- One of two washers that squeeze a steel brake star on a motor shaft. If the star is caught suddenly, it must slip and spare the gear.
- Datum: the shaft's axis.
- Shaft: 35 mm across, with two flats 32.6 mm apart.
- Star: phosphated spring steel, its rim 44 mm across, running free on the shaft, with a film of MoS2 paste on both faces.
- A wave spring, 35 × 45 mm, presses the stack with 300 N. Circlips at both ends must not be turned.
- The star should slip at about 1.4 N m, from up to 3,030 rpm.
- Each washer has 1.5 mm of length on the shaft.
- 18,000 a year.

Slip has to happen at the star's two faces and nowhere else; otherwise the circlips would be dragged round. The bore therefore has two flats, 32.75 mm apart, that key the washer to the shaft with 0.15 mm of play. The round part of the bore is 35.1 mm.

The outside is 45 mm, to match the spring. With a mean radius of 20 mm and a friction of 0.12, the two faces slip at 2 × 300 × 0.12 × 0.020 = 1.44 N m.

Phosphor bronze runs on steel without seizing if the paste wears thin, where steel on steel might gall and stop slipping. The pressure is low: 300 N over about 540 mm² is 0.6 MPa.

A flat ring with a keyed bore, 1.5 mm thick, is stamped from strip in one tool, which suits 18,000 a year.

CAD program (build123d, mm):

```python
"""Large friction washer."""

from build123d import *

STAR = 1.5
PIN_HEAD_T = 2.3
BOARD = 1.6
DISC = 0.8
ENCODER_GAP = 0.5


class Joint:
    """Sizes of the whole joint. Its heights count along the shaft from the joint's own origin; the washer is drawn by itself, round the shaft's axis (z), from z = 0 up."""

    def __init_subclass__(s):
        s.skirt = s.gap - s.low
        s.floor = s.web_z + s.web
        s.gear_thread = s.web + 3
        s.stack_z = s.web_z + s.coil + 1.5
        s.roof = s.stack_z + s.stack + s.coil + 1.5
        s.deck = s.roof + 3.5
        s.boss_z = s.roof + s.rear[2] + 1.3
        s.front_z = s.spline_z - 1 - s.front[2]
        s.clip_z = s.boss_z + 0.5
        s.star_z = s.clip_z + s.clip + s.washer
        s.wave_z = s.star_z + STAR + s.washer
        s.clip2_z = s.wave_z + s.wave
        s.shaft_top = s.clip2_z + s.clip + 3
        s.shaft_end, s.disc_bore = s.shaft_top - DISC, s.rear[0] - 0.1
        s.ring_z, s.ring_bore = s.shaft_top + ENCODER_GAP, s.tube_d - 1
        s.pin_z = s.star_z - 0.5 - PIN_HEAD_T
        s.solenoid_z = s.star_z + 3.5
        s.board_z = s.shaft_top + 4
        s.cap_seat = s.board_z + BOARD + s.standoff
        s.tie_x, s.tie_z = s.sleeve + 2.5, s.deck - 5.5


class Large(Joint):
    """Base, shoulder and elbow."""
    name, flanged = "Large", False
    r, neck, inside = 58, 57, 54.5  # radii of the barrel, the port and the room under the cap
    low, port, gap, pale = 66.35, 69.5, 9.2, 3.2  # to the neighbour's shoulder, to the port's own; the seam, and its pale share
    rim, slant = 38, 22.5  # plane on which the cap sits
    top, taper, round_tall, round_short = 69, 4, 14, 2.5  # cap
    lip_d, lip_len, spigot, play = 109, 11.5, 103, 0.09  # the port's lip over the next output flange
    port_floor = 25
    m, seam_n, seam_screw = 4, 10, 10
    gear_d, gear_pcd, gear_n, gear_screw = 110, 102, 12, 35  # strain wave reducer of size 25
    spline_d, spline_pcd, spline_n, spline_screw, race_d, hat_d = 85, 77, 16, 16, 89, 62
    spline_z, race_z, hat_z = -54, -43, -20
    web_z, web = -17, 7  # the wall that the reducer is screwed to
    motor_d, stack, coil, air_d, rotor_bore, sleeve = 80, 20, 5, 54, 42, 43.5
    front, rear, seal = (30, 42, 7), (35, 44, 5), (35, 45, 5)  # bearings 6806 and 6707, lip seal
    bore, cam_d, cam_flats, brake_flats = 25, 33, 31, 32.6  # motor shaft
    tube_d, tube_bore, hub_d, hub_z = 22, 19, 32, -72  # cable tube
    clip, groove, clip_w, washer, washer_d, wave = 1.5, 33, 3.9, 1.5, 45, 1.4  # brake stack
    star_r, lug_r, lug_root, pin_r, brake_angle = 22, 25, 7, 46, 90
    # The brake's wave spring: thickness and waves, force, free height. Bronze on phosphated steel under a film of MoS2 paste has a friction of 0.12,
    # so the star slips at 1.44 N m, 145 at the joint.
    clutch, clutch_newtons, clutch_free = (0.6, 4), 300, 2.1
    disc_d, ring_d = 54, 34  # encoders
    post_r, posts = 47, (45, 135, -135, -45)  # the cap's screws
    board_r, eye, standoff, bus_d = 51, 16, 20, 4.2
    rated, peak = 108, 150
    peak_amps = 15.6  # at 0.136 N m an ampere, through a gear that passes on 70%


CUT = Mode.SUBTRACT


def friction_washer_profile(s):
    """Keyed on the shaft's flats, so that only the star slips and the circlips carry no torque."""
    with BuildSketch() as bore:
        Circle(s.rear[0] / 2 + 0.05)
        Rectangle(s.brake_flats + 0.15, s.washer_d, mode=Mode.INTERSECT)
    with BuildSketch() as profile:
        Circle(s.washer_d / 2)
        add(bore.sketch, mode=CUT)
    return profile.face()


s = Large

with BuildPart() as piece:
    extrude(friction_washer_profile(s), s.washer)

result = piece.part
```
